One of three jaws in a small chuck, this part grips round bar from 5 to 50 mm and is wanted 2,000 times a year. It slides in a radial slot 10.2 mm wide that ends at radius 25 mm. Heights count from the top of the spiral ridge that drives it: two ribs in the slot, 7 mm apart, stand from 2.55 to 9.55 mm, and the chuck's face is at 11.05 mm. The ridge is 1.7 mm wide and 1.8 mm high, with a lead of 4 mm and its top edges chamfered by 0.4 mm. When the jaw's inner tip is at radius 16.5 mm, its widest opening, the ridge crosses the slot's centreline at 16, 20 and 24 mm; closed, the tip is at 2 mm. Normal grip is 180 N, and 1,050 N when overtightened. It must not be mistaken for its two partners, which fit the ridge at other places.

The inner tip alone opens to 33 mm, so larger bar needs steps. Two risers, 8.5 and 16.5 mm behind the tip and 5 mm high, extend the range: 50 mm bar sits on the outer one with the tip at radius 8.5, and about 15 mm of the jaw is still guided.

Five teeth at 4 mm spacing keep two on the ridge at both ends of travel. The first lies 1.5 mm from the tip, midway between ridge crossings. Both flanks are convex, so the jaw also works turned end for end, with its notched outer tip gripping; its two partners, turned likewise, must then change slots with each other.

The jaw is 25 x 10 x 26 mm above its teeth. Its side grooves leave 0.015 mm of play on the ribs, because looseness here tilts the grip. A bevelled tip lets three jaws meet on thin bar. One dot marks its slot.

It is milled from 42CrMo4, hardened and ground; the risers are hollow, ground with the jaws set for 60 mm stock.

The part in CadQuery (millimetres):

```python
"""Jaw 1. x runs outward from the inner tip; z = 0 is the underside that carries the teeth, 0.25 mm above the top of the spiral ridge.

CHUCK_BACK, CHUCK_FACE and RIB_Z count from the rear face of the chuck's hub, 19.45 mm below the ridge's top.
"""

import math
import cadquery as cq

CHUCK_BACK = 19.5
CHUCK_FACE = 30.5
JAWS = 3
RIB_GAP = 7
RIB_Z = 22
RIB_H = 7
DOT_D = 1.5
DOT_DEEP = 0.3
DOT_PITCH = 2.2
SCROLL_LEAD = 4
RIDGE_R = 15.5
RIDGE_FROM = -45
JAW_L, JAW_W, JAW_H, JAW_LAND, JAW_LIFT, JAW_EDGE = 25, 10, 26, 1, 0.2, 0.4
JAW_PLAY = 0.015  # each jaw's grooves are ground to match the ribs of its own slot
JAW_TOE = 1.3  # inside the slot the inner tip's bevel is short, so that the jaw keeps its guide
GUIDE_RELIEF_W, GUIDE_RELIEF_DEEP = 1, 0.4  # in the corners of a jaw's grooves
JAW_STEPS, JAW_STEP_H = (8.5, 16.5), 5  # the risers, from the inner tip
JAW_EDGE_OFF, JAW_EDGE_SHORT = 0.5, 3  # the cone that chamfers a step runs so far outside it, and stops so far before its riser
JAW_OPEN = 16.5
JAW_GROUND_AT = 13.5  # on 60 mm stock: there the three jaws' tips and steps are ground together, in their chuck and under load
RISER_GROOVES, RISER_GROOVE_W, RISER_GROOVE_DEEP = (0, 2.5), 1, 0.6
NOTCHES, NOTCH_FROM, NOTCH_PITCH, NOTCH_DEEP, NOTCH_ANGLE = 5, 6, 4, 1.4, 60
JAW_TEETH, JAW_TOOTH_W, JAW_TOOTH_H, JAW_TOOTH_R, JAW_ROOT_R = 5, 2.2, 1.8, 14.5, 0.75  # both flanks are convex
JAW_Z = CHUCK_BACK + JAW_LIFT
JAW_WEB, JAW_SUNK, JAW_BEVEL = RIB_GAP - JAW_PLAY, CHUCK_FACE - JAW_Z, (JAW_W - JAW_LAND) / 2
JAW_GROOVE_Z, JAW_GROOVE_H = RIB_Z - JAW_Z - JAW_PLAY / 2, RIB_H + JAW_PLAY
JAW_ANGLES = [k * 360 / JAWS for k in range(JAWS)]


def dots(number):
    """The places of a row of so many dots, about its middle."""
    return [(k - (number - 1) / 2) * DOT_PITCH for k in range(number)]


def ridge_radius(angle):
    """The middle of the scroll's spiral ridge."""
    return RIDGE_R + SCROLL_LEAD * (angle - RIDGE_FROM) / 360


def jaw_side(toe):
    """One side seen along the spindle, from the inner tip at the origin: a bevel as long as toe there, and one of 45 degrees at the outer tip."""
    return [(0, JAW_LAND / 2), (toe, JAW_W / 2), (JAW_L - JAW_BEVEL, JAW_W / 2), (JAW_L, JAW_LAND / 2)]


def jaw_outline(toe, z=0):
    points = [(u, -v) for u, v in jaw_side(toe)] + jaw_side(toe)[::-1]
    return cq.Workplane("XY", origin=(0, 0, z)).polyline(points).close()


def jaw_teeth(number):
    """Where this jaw's teeth lie: a third of a lead on from the last jaw's."""
    first = ridge_radius(JAW_ANGLES[number - 1]) + SCROLL_LEAD / 2 - JAW_OPEN
    return [first + k * SCROLL_LEAD for k in range(JAW_TEETH)]


TOOTH_SKEW = SCROLL_LEAD / (2 * math.pi)  # the spiral's centres of curvature lie this far to one side


def tooth_flank(y):
    """How far a tooth's outer flank lies from its middle; the inner flank is the same, turned by 180 degrees."""
    return JAW_TOOTH_W / 2 - JAW_TOOTH_R + math.sqrt(JAW_TOOTH_R**2 - (y - TOOTH_SKEW) ** 2)


def jaw_step_z(step):
    return JAW_H - (len(JAW_STEPS) - step) * JAW_STEP_H


def jaw_edges():
    """The lines along which the steps of one side are chamfered: level, start and end."""
    side, slant = JAW_W / 2 + JAW_EDGE_OFF, JAW_EDGE_OFF * math.sqrt(2)
    starts = [JAW_BEVEL + JAW_EDGE_OFF - slant] + [riser - 1 for riser in JAW_STEPS]
    ends = [riser - JAW_EDGE_SHORT for riser in JAW_STEPS] + [JAW_L - JAW_BEVEL + 1]
    return [(jaw_step_z(0), (-slant, JAW_LAND / 2), (starts[0], side)), *[(jaw_step_z(step), (a, side), (b, side)) for step, (a, b) in enumerate(zip(starts, ends))]]


JAW_DOTS_AT = (JAW_L / 2, JAW_GROOVE_Z + JAW_GROOVE_H / 2)
GUIDE_RELIEFS = (JAW_GROOVE_Z, JAW_GROOVE_Z + JAW_GROOVE_H - GUIDE_RELIEF_W)
number = 1

notch = NOTCH_DEEP * math.tan(math.radians(NOTCH_ANGLE / 2))
half = JAW_W / 2
tooth = (
    cq.Workplane("XY")
    .moveTo(tooth_flank(-half), -half)
    .threePointArc((tooth_flank(0), 0), (tooth_flank(half), half))
    .lineTo(-tooth_flank(-half), half)
    .threePointArc((-tooth_flank(0), 0), (-tooth_flank(half), -half))
    .close()
    .extrude(-JAW_TOOTH_H)
)

jaw = cq.Workplane("XY", origin=(JAW_L / 2, 0, 0)).box(JAW_L + SCROLL_LEAD, JAW_W, JAW_H, centered=(True, True, False))
for u in jaw_teeth(number):  # the teeth
    jaw = jaw.union(tooth.translate((u, 0, 0)))
jaw = jaw.edges("%CIRCLE").edges(">Z").fillet(JAW_ROOT_R)
jaw = jaw.intersect(jaw_outline(JAW_TOE).extrude(JAW_H, both=True))

# the full bevel, where the tip stands out of the slot
bevel = jaw_outline(JAW_TOE, JAW_SUNK).extrude(JAW_H).cut(jaw_outline(JAW_BEVEL, JAW_SUNK).extrude(JAW_H))
jaw = jaw.cut(bevel)

for step, riser in enumerate(JAW_STEPS):  # hollow gripping steps, each with a relief and a serration
    level = cq.Workplane(cq.Plane((-JAW_GROUND_AT, 0, jaw_step_z(step)), (-1, 0, 0), (0, 0, 1)))
    jaw = jaw.cut(level.circle(JAW_GROUND_AT + riser).extrude(JAW_H))
    for z in RISER_GROOVES:
        jaw = jaw.cut(level.workplane(offset=z).circle(JAW_GROUND_AT + riser + RISER_GROOVE_DEEP).extrude(RISER_GROOVE_W))

for z, (x0, y0), (x1, y1) in jaw_edges():
    chamfer_cut = (
        cq.Workplane("XY", origin=((x0 + x1) / 2, (y0 + y1) / 2, z - JAW_EDGE))
        .slot2D(math.hypot(x1 - x0, y1 - y0) + 2 * JAW_EDGE_OFF, 2 * JAW_EDGE_OFF, math.degrees(math.atan2(y1 - y0, x1 - x0)))
        .extrude(JAW_EDGE, taper=-45)
    )
    jaw = jaw.cut(chamfer_cut).cut(chamfer_cut.mirror("XZ", (0, 0, 0)))

# the guide grooves
grooves = (
    cq.Workplane("YZ")
    .pushPoints([(side * (JAW_WEB + JAW_W) / 2, JAW_GROOVE_Z) for side in (-1, 1)])
    .rect(JAW_W, JAW_GROOVE_H, centered=(True, False))
    .extrude(JAW_L)
)
reliefs = (
    cq.Workplane("YZ")
    .pushPoints([(side * JAW_WEB / 2, z) for side in (-1, 1) for z in GUIDE_RELIEFS])
    .rect(2 * GUIDE_RELIEF_DEEP, GUIDE_RELIEF_W, centered=(True, False))
    .extrude(JAW_L)
)
jaw = jaw.cut(grooves).cut(reliefs)

jaw = jaw.cut(
    cq.Workplane("XZ", origin=(0, -JAW_WEB / 2, 0))
    .pushPoints([(JAW_DOTS_AT[0] + u, JAW_DOTS_AT[1]) for u in dots(number)])
    .circle(DOT_D / 2)
    .extrude(-DOT_DEEP)
)

# notches in the outer tip
notch_cut = cq.Workplane("XZ").polyline([(-NOTCH_DEEP, 0), (0, -notch), (0, notch)]).close().extrude(JAW_W, both=True)
for k in range(NOTCHES):
    jaw = jaw.cut(notch_cut.translate((JAW_L, 0, NOTCH_FROM + k * NOTCH_PITCH)))

result = jaw
```
